Behind a robot's wrist a small servo motor pokes out of the casting. A cap has to close that opening.

- Datum: centre of the wrist's rear face, y across, z up. The face is 61 wide and about 69 high.
- The opening spans y -22.3 to 21 and z -23.2 to 24.7.
- The motor is 40 mm square, centred on the datum, and stands 1 mm proud of the face.
- Two tapped M3 holes at (0, 29) and (0, -29).
- The wrist swings about a cross axis 30 mm in front of the face. A fixed wall passes 70 mm from that axis, and wires lie nearby, so no screw head may stand out.
- It adjoins painted aluminium castings. Dry hall, no load but knocks, 300 a year.

The cap is a shallow A356 sand casting, faced on the joint and painted, so it matches the wrist it closes.

Its outline is 60 x 68 mm with 6 mm corners, just inside the 61 x 69 face, so a small casting offset does not leave an overhang. It is only 6 mm high. Behind the 3.3 mm roof that leaves a hollow 2.7 deep, which clears the motor's 1 mm by 1.7. The outer edge is rounded off, and the far corners stay well inside the 70 mm swing.

The M3 heads sit on seats 2.5 mm above the joint. A 3 mm head then ends at 5.5, below the cap's surface. Each screw is 5 mm from the edge, so its 7 mm well opens out through the rim instead of leaving a thin wall.

The part in CadQuery (millimetres):

```python
"""Wrist cap. The origin is the brief's datum, but x runs across (the brief's y), y up (its z), and the crown points to +z, away from the wrist."""

import math
import cadquery as cq

COVER_WALL = 3.3
STOCK = 2  # on cast faces that are machined
CLEARANCE = 3.4
WRIST_CAP = (24, 28, 6)  # centre and radius of the corner arcs
WRIST_CAP_HOLES = [(0, -29), (0, 29)]
FLAT_CROWN = [(-STOCK, -0.1), (0.5, 0.05), (3, 0.4), (5, 1.3), (6, 2.5)]
COVER_BOSS_D = 9
WELL_D, NOTCH = 7, 11  # wells at a rim run out through it
HEIGHT = FLAT_CROWN[-1][0]
SEAT = 2.5  # height of the screws' seats


def outline(level, inset):
    u, v, r = WRIST_CAP
    r -= inset
    d = r * math.sqrt(0.5)
    return (
        cq.Workplane("XY", origin=(0, 0, level))
        .moveTo(u, -v - r)
        .threePointArc((u + d, -v - d), (u + r, -v))
        .lineTo(u + r, v)
        .threePointArc((u + d, v + d), (u, v + r))
        .lineTo(-u, v + r)
        .threePointArc((-u - d, v + d), (-u - r, v))
        .lineTo(-u - r, -v)
        .threePointArc((-u - d, -v - d), (-u, -v - r))
        .close()
        .val()
    )


def lofted(sections, ruled=False):
    """A body through sections (level, inset)."""
    return cq.Workplane(obj=cq.Solid.makeLoft([outline(*row) for row in sections], ruled))


skin = lofted(FLAT_CROWN)

roof = HEIGHT - COVER_WALL
core = lofted([(-STOCK - 1, COVER_WALL), (roof, COVER_WALL + 0.6)], True)
for u, v in WRIST_CAP_HOLES:  # screw bosses
    boss = cq.Solid.makeCone(
        COVER_BOSS_D / 2,
        (COVER_BOSS_D + HEIGHT / 10) / 2,
        HEIGHT + STOCK + 2,
        cq.Vector(u, v, -STOCK - 2),
        cq.Vector(0, 0, 1),
    )
    core = core.cut(cq.Workplane(obj=boss))

# joint face
joint_face = cq.Workplane("XY").rect(80, 80).extrude(-STOCK - 2)

# screw holes
screw_holes = (
    cq.Workplane("XY")
    .pushPoints(WRIST_CAP_HOLES)
    .circle(CLEARANCE / 2)
    .extrude(SEAT + 0.5)
)

# screw notches
notches = (
    cq.Workplane("XY", origin=(0, 0, SEAT))
    .pushPoints([(u, v + math.copysign(NOTCH / 2, v)) for u, v in WRIST_CAP_HOLES])
    .slot2D(NOTCH + WELL_D, WELL_D, 90)
    .extrude(HEIGHT - SEAT + 1)
)

result = skin.cut(core).cut(joint_face).cut(screw_holes).cut(notches)
```
